- Gives a toy robot's face its expression: a navy brow across both eyes, on a grey head.
- Datum: the middle of the face, at the seam between the head's upper and lower halves; heights go up from the seam.
- Eye bezels: 18.6 mm across, centred on the seam 12 mm to each side, standing 2 mm proud of the front wall.
- Upper half: a wall 1.2 mm thick with a slot 2.7 mm wide and 3.7 mm high, centred at height 3.4.
- Lower half: a blade, 1 mm thick and 3 mm high, rises behind that wall when the head closes. It lies 1.3 to 2.3 mm behind the wall's front.
- Must not be removable with the head shut; no glue.
- Handled by children, dry. 100,000 a year.

The brow has to go in from the front and then be locked by the closing head. A tab of 2.6 × 3.6 mm passes through the slot and reaches 3.5 mm back. Its underside is notched from 1.2 to 2.4 mm behind the wall's front, and the blade rises into the notch with 0.1 mm on each side. Closing the head does the fastening.

The visible part is a plate 28 mm wide and 3 mm thick, so it stands 1 mm in front of the bezels. Its lower edge follows them with at least 0.2 mm of gap, and it ends 1 mm above the seam, so it rests on the upper half alone.

It is moulded in navy ABS, parted at its back, with a slide for the notch. A 0.4 mm chamfer softens the front edges.

CAD program (build123d, mm):

```python
"""Brow. In the plane of the face; z points forward from the head's front wall."""

from build123d import *

RUN = 0.2
BROW_T = 3
BROW_TAB, BROW_TAB_Z, BROW_WALL, BLADE = (2.6, 3.6, 3.5), 3.4, 1.2, (1, 3)  # its tab, and the blade that locks it
BROW_OUTLINE = [(0, 6.2), (7.6, 12.3), (14, 11.4), (14, 9.3), (12.6, 9.6), (8.2, 9.7), (2.3, 4.8), (2.1, 1), (0, 1)]

with BuildPart() as brow:
    with BuildSketch():
        Polygon(*BROW_OUTLINE[:-1], *[(-y, z) for y, z in BROW_OUTLINE[-2:0:-1]], align=None)
    extrude(amount=BROW_T)
    chamfer(brow.edges().group_by(Axis.Z)[-1], 0.4)
    # tab, notched for the base's blade
    with Locations((0, BROW_TAB_Z)):
        Box(*BROW_TAB, align=(Align.CENTER, Align.CENTER, Align.MAX))
    chamfer(brow.edges().group_by(Axis.Z)[0], 0.2)
    with Locations((0, BLADE[1] + RUN, -BROW_WALL)):
        Box(BROW_TAB[0], BLADE[1], BLADE[0] + RUN, align=(Align.CENTER, Align.MAX, Align.MAX), mode=Mode.SUBTRACT)

result = brow.part
```
